- Passes a spring's force to the back of a fibre-optic ferrule: 8 to 11 N, always on.
- Datum is the ferrule's rear face, 7.0 × 3.0 mm. From its middle a rubber boot 3.45 wide and 1.65 high sticks out 2.0 mm.
- A flat row of fibres, 3.0 mm wide, leaves the boot on the axis and must pass freely.
- The spring is an oval coil, 4.9 × 3.2 outside and 3.8 × 2.1 inside, seated 3.0 mm behind the datum.
- Everything moves up to 1.2 mm back in a bore 7.2 × 3.3. Two fixed arm tips, 4.2 mm behind the datum, must then stop this piece; they are 3.0 high and begin 2.65 mm either side of the axis at their top and bottom edges, hollowed out to 3.1 in the middle.
- 150,000 a year.

The rubber boot is in the way of a plain block, so this piece straddles it. A notch 3.6 mm wide and 2.2 deep leaves two feet, each 1.3 mm wide, that press on the ferrule on either side. The boot also centres the piece, so its sides need not touch the bore.

That lets me make it 6.2 mm wide, with 0.5 mm free on each side, and the stub left by the mould gate on one side clears the wall. It still laps the arm tips by up to 0.4 mm near its four corners, enough to stop on.

At the back an oval pilot, 3.7 × 2.0 and 1.0 long, stands in the coil with 0.05 mm a side. A window 3.8 × 1.0 for the fibres runs through plate and pilot and leaves the pilot as two lips 0.5 mm thick. It is moulded in PBT with 30% glass, which resists creep under the constant spring load; one core forms the window.

The part in OpenSCAD (millimetres):

```openscad
/* Spacer. The pin keeper of a female plug: it has no pins, straddles the ferrule boot, and seats the spring all round on a pilot.

x runs rearward, and the datum, the ferrule's rear face, lies at x = 7. */

$fn = 96;

PLAY = 0.2;
CORNER = 0.3;
FERRULE_X = -1.0;
FERRULE_L = 8.0;
SHOULDER_L = 2.0;
DAM_W = 3.4;
DAM_L = 4.0;
FERRULE_END = FERRULE_X + FERRULE_L;
STEP_X = FERRULE_END - SHOULDER_L;
DAM_END = STEP_X + DAM_L;
SPACER_END = 10.0;
SPACER_H = 3.0;
WINDOW_H = 1.0;
PILOT_L = 1.0;
PILOT_PLAY = 0.1;
SPACER_W = 6.2;  // the ferrule boot centres it, and its sides leave 0.5 in the housing for the gate's vestige
MAIN_W = 4.9;
MAIN_H = 3.2;
MAIN_WIRE = 0.55;
COIL_W = MAIN_W - 2 * MAIN_WIRE;
COIL_H = MAIN_H - 2 * MAIN_WIRE;
eps = 0.01;

// Extrudes a profile drawn in y and z rearward, from x = from to x = to.
module across(from, to) {
    translate([from, 0, 0])
        rotate([90, 0, 90])
            linear_extrude(height = to - from)
                children();
}

module slot(length, d) {
    hull()
        for (side = [-1, 1])
            translate([side * (length - d) / 2, 0])
                circle(d = d);
}

module body() {
    across(FERRULE_END, SPACER_END)
        offset(r = CORNER)
            offset(delta = -CORNER)
                square([SPACER_W, SPACER_H], center = true);
}

module pilot() {
    across(SPACER_END - eps, SPACER_END + PILOT_L)
        slot(COIL_W - PILOT_PLAY, COIL_H - PILOT_PLAY);
}

module dam() {
    across(FERRULE_END - eps, DAM_END + PLAY)
        square([DAM_W + PLAY, SPACER_H + 2 * eps], center = true);
}

module window() {
    across(DAM_END, SPACER_END + PILOT_L + eps)
        square([COIL_W, WINDOW_H], center = true);
}

difference() {
    union() {
        body();
        pilot();
    }
    dam();
    window();
}
```
